A classroom rover is pinned together from kit pieces on an 8 mm grid. This corner piece carries sensors and a mast out from the frame.
- Pins along z, measured from the corner pin: (0, 0), (8, 0), (16, 0), (24, 0), (32, 0), (0, 8) and (0, 16) mm. Each mounting uses some of them.
- Pins are 4.8 mm across. A 5.8 mm collar sinks 0.7 mm into the near face, and a springy 5.6 mm lip hooks behind a shoulder 7.0 mm from that face. Pins may enter from either side.
- Neighbouring layers lie 8 mm apart, centre to centre.
- Worst load: the rover pushes its bumper against a wall with 14 N along x, in line with y = 16 and 8 mm to one side of this piece. The sensor hangs on the pins at x = 16 to 32, and the frame holds those at y = 8 and 16.
- Dry indoor and yard use, built and taken apart by pupils.
- 60,000 a year.

Seven pin positions on two legs give an L of five by three holes. At 60,000 a year it is moulded, in ABS, which is tough enough for pupils and holds its size. The mould parts at mid-thickness, with 0.75 degrees of draft each way.

The piece is 7.8 mm thick, which leaves 0.2 mm between layers. Holes are 4.9 mm, with a 6.0 × 0.8 mm counterbore in both faces. One counterbore takes the collar and the other the lip, so a pin fits from either side.

The legs are 7.4 mm wide. Pockets 1.8 mm deep between the holes, in both faces, keep the walls even and save material. The push bends the long leg with 14 N × 16 mm = 224 N mm in its plane and 14 N × 8 mm = 112 N mm sideways. Across a hole the section moduli are about 47 and 20 mm³, so the stresses add up to about 10 MPa, well below what ABS bears.

CAD program (CadQuery, mm):

```python
"""L beam."""

import math
import cadquery as cq

M = 8  # hole pitch
BEAM_W, BEAM_T = 7.4, 7.8
HOLE, SINK, SINK_DEPTH = 4.9, 6.0, 0.8  # pin hole and its counterbores
POCKET_RING, POCKET_WALL, POCKET_DEPTH = 7.0, 1.05, 1.8  # core-outs between the holes
DRAFT = 0.75
SLOPE = math.tan(math.radians(DRAFT))


def pin_hole(length=BEAM_T):
    """Cutter for a pin hole with both counterbores."""
    r, s, end = HOLE / 2, SINK / 2, length / 2
    half = [(r + (end - SINK_DEPTH) * SLOPE, end - SINK_DEPTH), (s, end - SINK_DEPTH), (s + SLOPE, end + 0.1), (0, end + 0.1)]
    profile = [*[(x, -z) for x, z in half[::-1]], (r, 0), *half]
    return cq.Workplane("XZ").polyline(profile).close().revolve(360, (0, 0, 0), (0, 1, 0))


def beam_outline(z, inset=0.0):
    h = BEAM_W / 2 - inset
    d = h * math.sqrt(0.5)
    return (
        cq.Workplane("XY", origin=(0, 0, z))
        .moveTo(0, -h)
        .lineTo(4 * M, -h)
        .threePointArc((4 * M + h, 0), (4 * M, h))
        .lineTo(h, h)
        .lineTo(h, 2 * M)
        .threePointArc((0, 2 * M + h), (-h, 2 * M))
        .lineTo(-h, 0)
        .threePointArc((-d, -d), (0, -h))
        .close()
    )


def corner_pocket(z, inset=0.0):
    """The pocket that runs around the inner corner, between the first holes of both legs."""
    h = BEAM_W / 2 - POCKET_WALL - inset
    r = POCKET_RING / 2 + inset
    x = math.sqrt(r**2 - h**2)
    d = r * math.sqrt(0.5)
    return (
        cq.Workplane("XY", origin=(0, 0, z))
        .moveTo(x, -h)
        .lineTo(M - x, -h)
        .threePointArc((M - r, 0), (M - x, h))
        .lineTo(h, h)
        .lineTo(h, M - x)
        .threePointArc((0, M - r), (-h, M - x))
        .lineTo(-h, x)
        .threePointArc((d, d), (x, -h))
        .close()
    )


def straight_pocket():
    """The pocket between two holes along x, in the underside of the beam."""
    h = BEAM_W / 2 - POCKET_WALL
    r = POCKET_RING / 2
    x = M / 2 - math.sqrt(r**2 - h**2)
    return (
        cq.Workplane("XY", origin=(0, 0, -BEAM_T / 2))
        .moveTo(-x, -h)
        .lineTo(x, -h)
        .threePointArc((M / 2 - r, 0), (x, h))
        .lineTo(-x, h)
        .threePointArc((r - M / 2, 0), (-x, -h))
        .close()
        .extrude(POCKET_DEPTH, taper=DRAFT)
    )


def drafted(top, bottom):
    """A body between two outlines, with sharp corners."""
    return cq.Workplane(obj=cq.Solid.makeLoft([top.val(), bottom.val()], True))


def make_l_beam():
    """3 x 5 holes; the corner is the origin, the long leg runs along x."""
    end = BEAM_T / 2

    # draft to both sides of the parting line
    part = beam_outline(0).extrude(end, taper=DRAFT)
    part = part.union(drafted(beam_outline(0), beam_outline(-end, end * SLOPE)))

    # the pockets between the holes
    part = part.cut(corner_pocket(-end).extrude(POCKET_DEPTH, taper=DRAFT))
    part = part.cut(drafted(corner_pocket(end), corner_pocket(end - POCKET_DEPTH, POCKET_DEPTH * SLOPE)))
    pocket = straight_pocket()
    pockets = [pocket.translate(((k + 0.5) * M, 0, 0)) for k in (1, 2, 3)]
    pockets.append(pocket.rotate((0, 0, 0), (0, 0, 1), 90).translate((0, 1.5 * M, 0)))
    for tool in pockets:
        part = part.cut(tool).cut(tool.mirror("XY"))

    hole = pin_hole()
    for x, y in [(M * k, 0) for k in range(5)] + [(0, M * k) for k in (1, 2)]:
        part = part.cut(hole.translate((x, y, 0)))
    return part


result = make_l_beam()
```
